In a robot's electronics bay, a plate with fuses and relay lies above the battery. This part carries that plate between the two upper rails. The datum is the plate's centre, with z = 0 on the rails' undersides.

- Rails: 25 mm wide, inner faces at x = ±67.5, with 2.8 mm pilot holes in their undersides at x = ±80, y = −34.5 and 55.5.
- Plate: 130 × 145 × 3 mm, underside at z = 0, with 4.5 mm holes at x = ±58, y = ±67.5. It is unscrewed from above.
- Battery: 130 mm across and 80 long, centred at y = −2.5. It comes out upward, and so does its clamp, which spans y = −60.5 to 55.5.
- Corner posts stand behind y = −74.5; the side skins are at x = ±92.5.

The loaded plate weighs 0.3 kg, and plugging in leads presses on it with 50 N. We need one a year.

The battery must pass through this part, so it becomes a flat ring that hangs under the rails. I cut it by laser from 4 mm aluminium 5052-H32, 176 × 145 mm.

The window is 135 × 125 mm. That is the full width between the rails, with 2.5 mm beside the battery on each side and at least 2 mm beyond the clamp's ends. It leaves two ledges 10 mm wide for the plate, and side strips that lie flat under the rails. Four 4 mm holes take self-tapping screws up into the rails' pilots.

The plate's screws come from above, where no one can hold a nut, so the ledges are tapped M4. Four millimetres give more than five turns of thread. The frame hangs on its screws, which are 160 mm apart across the window. With the whole 50 N at the middle of one ledge, the stress is 50 × 160 / 4 / 26.7 = 75 MPa, well below what the alloy takes.

The model, in build123d:

```python
"""Plate frame. Hangs under the upper rails. The power plate is screwed on from above, and the battery comes out through the window.

Here z = 0 is the frame's own underside; the rails' undersides lie at z = 4."""

from build123d import *

UP = (0, 0, 1)
SIDES = (-1, 1)
CUT = Mode.SUBTRACT
TAP_CLEAR = 4.0
TUBE = 25
FRAME_W = 185
RAIL_X = (FRAME_W - TUBE) / 2
POWER_Y, POWER_PLATE, POWER_SCREWS = -45.5, (130, 145, 3), (-80, 10)
PLATE_FRAME, PLATE_LEDGE = (176, POWER_PLATE[1], 4), 10
PLATE_SCREWS = [(s * 58, t * (POWER_PLATE[1] - PLATE_LEDGE) / 2) for s in SIDES for t in SIDES]


def at(point, up=UP, x=None):
    """A place whose z axis points along up."""
    return Location(Plane(origin=point, z_dir=up, x_dir=x))


def level(points, z):
    return [(x, y, z) for x, y in points]


def drill(points, out, d, depth, lead_in=0):
    """Holes from the points into a face that looks along out."""
    with Locations(*[at(p, out) for p in points]):
        Cylinder(d / 2, depth, align=(Align.CENTER, Align.CENTER, Align.MAX), mode=CUT)
        if lead_in:
            Cone(d / 2, d / 2 + lead_in, lead_in, align=(Align.CENTER, Align.CENTER, Align.MAX), mode=CUT)


def blank(width, length, corner, holes):
    """A rectangle with round holes (x, y, d)."""
    with BuildSketch() as sketch:
        if corner:
            RectangleRounded(width, length, corner)
        else:
            Rectangle(width, length)
        for x, y, d in holes:
            with Locations((x, y)):
                Circle(d / 2, mode=CUT)
    return sketch.sketch


CROSS_RAIL_L = FRAME_W - 2 * TUBE
POWER_CORNER = 4


def plate_frame_outline():
    with BuildSketch() as sketch:
        add(blank(*PLATE_FRAME[:2], POWER_CORNER, [(s * RAIL_X, y - POWER_Y, TAP_CLEAR) for s in SIDES for y in POWER_SCREWS]))
        RectangleRounded(CROSS_RAIL_L, PLATE_FRAME[1] - 2 * PLATE_LEDGE, 2, mode=CUT)
    return sketch.sketch


with BuildPart() as part:
    extrude(plate_frame_outline(), PLATE_FRAME[2])
    drill(level(PLATE_SCREWS, PLATE_FRAME[2]), UP, 4, PLATE_FRAME[2])

result = part.part
```
